- Turns the pull of a lead screw into the swing of a drone's landing leg. The screw is stainless, M4 x 0.7, and moves the nut 23 mm. Distances are from the screw's axis, along a cross axis.
- On each side a steel shoe, bore 8.05 mm, sits from 3.6 to 7.8 and turns on the nut by 65°. The bore's inner edge is chamfered 0.4.
- Outside the shoes, from 8 to 11, two aluminium plates have slots 6.08 mm wide, parallel to the screw. They must keep the nut from tipping.
- On one side only, beyond the plate, two switch plungers stand 13.7 out, one for each end of travel. There the nut must hold the plunger's tip 1.5 mm from the cross axis.
- A hard landing puts 2.1 kN on the two shoes together, 1.3 kN of it along the screw and 1.6 kN across.
- Open to dust, greased. 80 a year.

The nut slides on steel and aluminium under grease, so I choose phosphor bronze. Nearly every surface is round about the cross axis, which makes it a turned part with the thread tapped across it.

The middle is 10 mm in diameter and 7 long, giving the M4 thread ten millimetres of engagement. Trunnions of 8 mm carry the shoes. The landing presses each with about 1 kN on 8 x 4 mm, or some 32 MPa. Their roots have a 0.4 mm radius, which the chamfered shoes clear.

The weakest section is across the tapped hole. Bending along and across the screw adds up to about 110 MPa there, which hard-drawn bronze bears.

Beyond the shoes the trunnions are milled to flats 6 mm apart. These run in the plates' slots and keep the nut from tipping and bending the screw. One end goes on as a 3 mm pin, 5 mm long, which works the switches.

CAD program (CadQuery, mm):

```python
"""Lead nut."""

import math
import cadquery as cq

LEAD_D = 4
NUT_D, NUT_W, TRUNNION_D, TRUNNION_Y, TRUNNION_ROOT = 10, 7, 8, (-11, 11), 0.4
NUT_FLATS = 6
NUT_FLATS_Y = 7.8
STRIKER_D, STRIKER_L = 3, 5  # works the limit switches
SIDES = (1, -1)  # both ways from the middle
NUT_ENDS = [[(TRUNNION_D - 0.8, y), (TRUNNION_D, y - math.copysign(0.4, y)), (TRUNNION_D, math.copysign(NUT_W / 2, y)), (NUT_D, math.copysign(NUT_W / 2, y))] for y in TRUNNION_Y]
STRIKER_END = TRUNNION_Y[1] + STRIKER_L
NUT_ENDS[1][:0] = [(STRIKER_D - 0.6, STRIKER_END), (STRIKER_D, STRIKER_END - 0.3), (STRIKER_D, TRUNNION_Y[1])]

profile = [(d / 2, z) for d, z in ((0, TRUNNION_Y[0]), *NUT_ENDS[0], *NUT_ENDS[1][::-1], (0, STRIKER_END))]
nut = (
    cq.Workplane("XZ")
    .polyline(profile)
    .close()
    .revolve(360, (0, 0, 0), (0, 1, 0))
    .edges("%CIRCLE")
    .filter(lambda e: abs(e.radius() - TRUNNION_D / 2) < 0.01 and abs(abs(e.Center().z) - NUT_W / 2) < 0.01)
    .fillet(TRUNNION_ROOT)
)

# the screw's hole lies along x; the nut is turned about z
nut = nut.cut(cq.Workplane("YZ").circle(LEAD_D / 2).extrude(NUT_D, both=True))

flats = (
    cq.Workplane("XY")
    .pushPoints([(0, side * (NUT_FLATS + NUT_D) / 2, end * (NUT_FLATS_Y + NUT_D / 2)) for side in SIDES for end in SIDES])
    .box(NUT_D, NUT_D, NUT_D)
)

result = nut.cut(flats)
```
